A stove's chimney is clamped to its deck by one bolt with a thumb nut. Design the bolt, 1,000 a year. Heights are from the deck's underside.

The deck is 2 thick, with a slot 5.4 wide that is open to the left. The chimney's foot lies on it, also 2 thick, with a closed slot 4.4 wide and 18.7 long, which opens into an 8.8 hole round the locked bolt. To unlock, the user slackens the nut, slides the bolt 12.5 left out of the deck, and tilts the chimney with the bolt still in the foot.

Tightened, the nut has an M4 thread from 4.4 to 8.4. Below the thread is a 6.5 recess, above it a 5.5 bore up to 11. The nut must stop after two turns (1.4) and never come off. The bolt must not turn with it, even when it has dropped by those 1.4. Carrying pulls with 38 N; fingers may tighten to about 400 N. It sits outdoors, beside a hot chimney.

The bolt is turned from stainless 304. An 8 mm head, 3.5 high, bears under the deck on both sides of the slot.

The neck is 6.2 round, which fills the 18.7 slot but for the 12.5 of travel. Its milled flats are stepped. They are 5 apart in the deck's slot, and 4.2 apart from 1.7 upward in the foot's. The step can't pass the 4.4 slot, so the bolt can't ride up in the foot. The neck ends at 3.9, below the foot's top, so the nut clamps the plates. After a drop of 1.4 the flats still reach 0.5 into the foot.

The thread ends at 9.8, which is 1.4 above the nut's thread. There a tip, rolled out to 4.4, stops the nut. It is hollow, 2.2 inside, so it rolls over without swelling the thread. A bolt turned with its tip at 4.4 would not take the nut, whose thread is only 3.2 inside. So the tip is turned 3 outside and 1.4 long, as the model shows it, and rolled out to 4.4, 0.4 high, when the bolt is in the foot and the nut is on. The 3 mm relief sees 400 / 7.1 = 56 MPa.

The model, in CadQuery:

```python
"""Lock bolt."""

import cadquery as cq

M4 = 4
EDGE = 0.5
BOLT_HEAD, BOLT_HEAD_H = 8, 3.5
BOLT_NECK, BOLT_NECK_H, BOLT_FLATS = 6.2, 3.9, [(5, 0), (4.2, 1.7)]  # flats: across, and the height at which they begin
BOLT_L, RELIEF_D, RELIEF_L, BOLT_TIP, BOLT_TIP_H = 9.8, 3, 1.4, 3, 1.4  # the tip as turned; once the nut is on, it is rolled out to 4.4, 0.4 high
TIP_BORE = 2.2  # the tip is hollow, so that a radial riveter rolls it over without upsetting thread or relief

bolt = (
    cq.Workplane("XY")
    .circle(BOLT_HEAD / 2)
    .extrude(-BOLT_HEAD_H)
    .faces("<Z")
    .edges()
    .chamfer(EDGE)
    .faces(">Z")
    .workplane()
    .circle(BOLT_NECK / 2)
    .extrude(BOLT_NECK_H)
)

for across, z in BOLT_FLATS:
    y = (across + BOLT_HEAD) / 2
    bolt = bolt.cut(
        cq.Workplane("XY", origin=(0, 0, z))
        .pushPoints([(0, y), (0, -y)])
        .rect(BOLT_HEAD, BOLT_HEAD)
        .extrude(BOLT_L)
    )

bolt = (
    bolt.faces(">Z")
    .workplane(origin=(0, 0, 0))
    .circle(RELIEF_D / 2)
    .extrude(RELIEF_L)
    .faces(">Z")
    .workplane(origin=(0, 0, 0))
    .circle(M4 / 2)
    .extrude(BOLT_L - BOLT_NECK_H - RELIEF_L)
    .faces(">Z")
    .edges()
    .chamfer(EDGE)
    .faces(">Z")
    .workplane(origin=(0, 0, 0))
    .circle(BOLT_TIP / 2)
    .circle(TIP_BORE / 2)
    .extrude(BOLT_TIP_H)
)

result = bolt
```
